- Drives a mower's flail rotor from a cross shaft through a banded twin XPA belt, ribs 15 mm apart.
- Shaft: 30 mm, 3,310 rpm, 50 N·m, with an 8 × 7 × 25 key standing 3 mm proud, its outer end 1 mm in from the shaft end. Driven pulley: 160 mm pitch diameter; the rotor must turn at about 2,900 rpm.
- Datum: outer face of the shaft bearing's inner ring (39.7 mm outside diameter), against which the pulley is clamped.
- Belt's middle: 21.7 mm out from the datum. Shaft end: 30.7 mm out.
- Clamped by an M10 end bolt with a 6.4 mm head and a 50 × 3 mm washer.
- A guard's inner face stands 46.8 mm out.
- Dust and chaff; the belt is changed in the field.
- 120 a year.

The speed ratio sets the size: 160 × 2,900 / 3,310 gives a 140 mm pitch diameter. Two SPA grooves at 38 degrees and 15 mm pitch suit the belt, on a rim 35 mm wide and 145.6 mm across.

At 120 a year I turn it from C45 bar and broach the keyway, with no casting pattern to pay for.

The rim centred on the belt would leave 4.2 mm to the bearing ring, so a 40 mm hub of that length fills the gap. The keyway leaves the hub only 1.3 mm of wall at its corners, but the hub acts as a spacer and takes just the clamping force.

On the outer face a recess 52 mm wide and 8 mm deep takes the washer. Its floor lies 0.5 mm beyond the shaft end, so the bolt clamps the pulley and not the shaft. The bolt head then ends 6 mm short of the guard.

The part in CadQuery (millimetres):

```python
"""Top pulley. z = 0 is the belt's middle, 21.7 out from the bearing ring's face; +z points in toward the bearing."""

import math
import cadquery as cq

UCF207 = dict(middle=19, ring=42.9, short=17.5)
UCFL206 = dict(middle=18, ring=38.1, short=15.9)
KEY_8 = dict(width=8, hub=3.3)  # DIN 6885 A, with the depth of the hub's keyway
KEY_PLAY = 0.08  # in the width of a hub's keyway
SPA = dict(pitch_w=11, above=2.8, depth=13.8, edge=10, angle=38)  # ISO 4183; the angle is for SPA pulleys over 118
GROOVE_PITCH = 15
TOP_PULLEY_D = 140
PULLEY_RECESS = (52, 8)
CROSS_SHAFT_D = 30


def row_of(count, pitch):
    return [(k - (count - 1) / 2) * pitch for k in range(count)]


RING_TOP = [unit["middle"] - unit["short"] + unit["ring"] for unit in (UCF207, UCFL206)]


def groove_width(groove, depth):
    """Width of a V groove at a depth below its pitch line."""
    return groove["pitch_w"] - 2 * depth * math.tan(math.radians(groove["angle"] / 2))


def pulley_rim(pitch_d, groove, count):
    """The rim from its -z face to its +z face, with the belt's middle at z = 0."""
    above, depth = groove["above"], groove["depth"]
    r, low, half = pitch_d / 2 + above, depth - above, groove["edge"] + (count - 1) * GROOVE_PITCH / 2
    top, floor = groove_width(groove, -above) / 2, groove_width(groove, low) / 2
    grooves = [p for z in row_of(count, GROOVE_PITCH) for p in ((r, z - top), (r - depth, z - floor), (r - depth, z + floor), (r, z + top))]
    return [(r - 0.5, -half), (r, 0.5 - half), *grooves, (r, half - 0.5), (r - 0.5, half)]


# the hub stands out on +z, the recess for an end washer lies on -z
TOP_PULLEY = dict(pitch_d=TOP_PULLEY_D, groove=SPA, count=2, bore=CROSS_SHAFT_D, key=KEY_8, hub=(40, RING_TOP[0] - RING_TOP[1]))


def pulley_profile(pitch_d, groove, count, bore, hub):
    """Outside and bore, each from -z to +z."""
    outside = pulley_rim(pitch_d, groove, count)
    low, high, r = outside[0][1], outside[-1][1], bore / 2 + 0.01
    outside += [(hub[0] / 2, high), (hub[0] / 2, high + hub[1] - 0.5), (hub[0] / 2 - 0.5, high + hub[1])]
    high += hub[1]
    mouth = [(PULLEY_RECESS[0] / 2, low), (PULLEY_RECESS[0] / 2, low + PULLEY_RECESS[1]), (r, low + PULLEY_RECESS[1])]
    return outside, mouth + [(r, high)]


def pulley(pitch_d, groove, count, bore, key, hub):
    outside, inside = pulley_profile(pitch_d, groove, count, bore, hub)
    low, high = outside[0][1], outside[-1][1]
    keyway = (
        cq.Workplane("XY", origin=(0, 0, low))
        .box(bore / 2 + key["hub"], key["width"] + KEY_PLAY, high - low, centered=(False, True, False))
    )
    return (
        cq.Workplane("XZ")
        .polyline(outside + inside[::-1])
        .close()
        .revolve(360, (0, 0, 0), (0, 1, 0))
        .cut(keyway)
    )


result = pulley(**TOP_PULLEY)
```
